If the connecting rod of a boring machine comes off, its 195 kg spindle beam could run off its rails at up to 0.57 m/s, so a stop under each end must first meet a fixed rubber buffer. Take as datum a point on the underside of the beam's 14 mm sled plate, midway between the rails: at the end of the working stroke the buffer, 25 mm across and 15 mm thick, has its face 13 mm inboard and its centre 19 mm down, the bed is 38 mm down, the nearest guide blocks are 70 mm to either side, and those at the beam's other end have 28 mm of rail left. The sled's edge lies 25 mm inboard. Behind the buffer, the heads of the two M8 screws that hold its steel block to the bed begin 31.5 mm inboard and reach 2 mm above the sled's underside. Two a machine make 300 a year.

The stop has to touch the buffer just after the working stroke and well before the rail ends. A block 20 mm thick, centred on the datum, leaves a 3 mm gap. Even with the rubber squeezed flat the beam goes only 3 + 15 = 18 mm too far, and 28 mm are available. With the screw heads standing on top of the buffer's block, though, the sled's edge strikes them after 31.5 - 25 = 6.5 mm, when the rubber has given only 3.5 mm. No shape of this stop prevents that, so the block's designer is asked to sink the heads in counterbores 15 mm wide and 4 mm deep before the machine is built. They then pass 4 - 2 = 2 mm under the sled.

It is sawn from 32 x 20 mm S235 flat bar in 50 mm lengths. The 32 mm height covers the whole buffer, whose lower edge is 31.5 mm down, and clears the bed by 6 mm.

The beam brings 0.5 x 195 x 0.57² = 32 J. If the rubber gives 7 mm, the mean force is about 4.5 kN. Rubber stiffens as it is squeezed, so the peak is at least twice that, and 9 kN bend the block's root with 9,000 x 19 / (50 x 20² / 6) = 51 N/mm², where S235 yields at 235. Two M8 threads, 30 mm apart in the top, take screws through the sled, so the block can be replaced.

The model, in CadQuery:

```python
"""Beam bumper.

x runs along the beam and z up from the block's underside; the brief's datum is the middle of its top, at z = 32.
"""

import cadquery as cq

PITCH = {3: 0.5, 4: 0.7, 5: 0.8, 6: 1, 8: 1.25, 10: 1.5, 12: 1.75, 16: 2}


def about(middle, width):
    return (middle - width / 2, middle + width / 2)


BUMPER = (20, 50, 32)
BUMPER_SCREWS = about(0, 30)


def drill(body, d, points, depth):
    return (
        body.faces(">Z")
        .workplane(origin=(0, 0, 0))
        .pushPoints(points)
        .hole(d, depth)
    )


def tap(body, d, points, depth):
    """Blind threads, with the core drill three pitches deeper."""
    body = drill(body, d, points, depth)
    return drill(body, round(d - PITCH[d] + 0.01, 1), points, depth + 3 * PITCH[d])


def bar(length, width, high):
    """A plain bar or plate, standing on the middle of its underside."""
    return cq.Workplane("XY").box(length, width, high, centered=(True, True, False))


# meets its buffer before a block can leave the rail
result = tap(bar(*BUMPER), 8, [(0, y) for y in BUMPER_SCREWS], 16)
```
